- Two of these join a valve's neck to the plate that carries its geared motor, one on each side of the shaft, 70 from its axis to the plate's middle. That makes 400 a year.
- Datum: centre of the end on the neck. There: M6 screws at ±20 in height, entering 10, and a 5 mm dowel at the centre.
- Other end, 78 away: M8 screws at ±45, entering 13.5, and again a central dowel.
- Covers of 1.5 sheet, bent to an inside radius of 1.5, lie on top and underneath. Their outer faces are 30 from the axis for the first 39.5 and 59 beyond. M3 screws hold them at 21 and 59 from the datum.
- A scale between the plates reaches 50 from the axis; outside, there is room to 90.
- Peak torque 90 N m about the shaft. The motor must stay in line.

Alignment matters more than strength here. The torque puts 90 N m / 140 mm = 640 N on each plate. Over 78 mm that bends the low end with about 5 MPa, so 6061-T6 milled from plate has ample reserve and stays light.

The plate is 20 mm thick, which leaves 6 mm on each side of an M8 thread. Its outline follows the covers less their sheet: 57 mm high for 41 mm, then 115. The step's edges have a 2 mm chamfer, so that the inside of the cover's bend doesn't ride on them. 1 mm would be too small for that: with a bend radius of 1.5 mm, the chamfer's ends would still cut into the bend by almost 0.1 mm.

A reamed dowel hole in the middle of each end fixes the position, and the screws only clamp. Threads are 12 mm deep for M6 and 16 for M8. The plate is the same above and below its middle, so one piece fits both sides.

The model, in build123d:

```python
"""Side plate. Its origin is the middle of the end that bears on the neck."""

from build123d import *

DOWEL_D = 5
DOWEL_DEEP = 8.5
REAM_STOCK = 0.3
BOX_H = 118
WAIST_H = 60
BOX_X = 140
STEP_X = 181
PLATE_X = 218
SIDE_T = 20
SIDE_SCREW_Z = 20
SIDE_TAP = 12
PLATE_SCREW_Z = 45
PLATE_TAP = 16
STEP_CHAMFER = 2  # clears the cover's bend
SHEET = 1.5
COVER_SCREWS = [(161, WAIST_H / 2), (199, BOX_H / 2)]
PAN_TAP = 6
DOWN = (Align.CENTER, Align.CENTER, Align.MAX)
PITCH = {3: 0.5, 4: 0.7, 5: 0.8, 6: 1, 8: 1.25}
TAP_DRILL = {3: 2.5, 4: 3.3, 5: 4.2, 6: 5, 8: 6.8}


def drill_depth(m, deep):
    return deep + 3 * PITCH[m]


def tapped(m, deep, drilled=None):
    """A blind tapped hole, down from z = 0."""
    with BuildPart(mode=Mode.PRIVATE) as hole:
        Cylinder(m / 2, deep, align=DOWN)
        Cylinder(TAP_DRILL[m] / 2, drilled or drill_depth(m, deep), align=DOWN)
    return hole.part


def reamed():
    """A blind dowel hole, down from z = 0."""
    with BuildPart(mode=Mode.PRIVATE) as hole:
        Cylinder(DOWEL_D / 2, DOWEL_DEEP, align=DOWN)
        Cylinder((DOWEL_D - REAM_STOCK) / 2, DOWEL_DEEP + 1, align=DOWN)
    return hole.part


start = (Align.MIN, Align.CENTER, Align.CENTER)
m3, m6, m8, seat = tapped(3, PAN_TAP), tapped(6, SIDE_TAP), tapped(8, PLATE_TAP), reamed()
with BuildPart() as plate:
    with Locations((STEP_X - BOX_X, 0)):
        Box(PLATE_X - STEP_X, SIDE_T, BOX_H - 2 * SHEET, align=start)
    chamfer(plate.edges().filter_by(Axis.Y).group_by(Axis.X)[0], STEP_CHAMFER)
    Box(STEP_X - BOX_X, SIDE_T, WAIST_H - 2 * SHEET, align=start)
    with Locations([(x - BOX_X, 0, z - SHEET) for x, z in COVER_SCREWS]):
        add(m3, mode=Mode.SUBTRACT)
    with Locations(Plane.ZY * Pos(SIDE_SCREW_Z, 0)):
        add(m6, mode=Mode.SUBTRACT)
    with Locations(Plane.YZ * Pos(0, PLATE_SCREW_Z, PLATE_X - BOX_X)):
        add(m8, mode=Mode.SUBTRACT)
    split(bisect_by=Plane.XY)
    mirror(about=Plane.XY)
    with Locations(Plane.ZY, Plane.YZ.offset(PLATE_X - BOX_X)):
        add(seat, mode=Mode.SUBTRACT)

result = plate.part
```
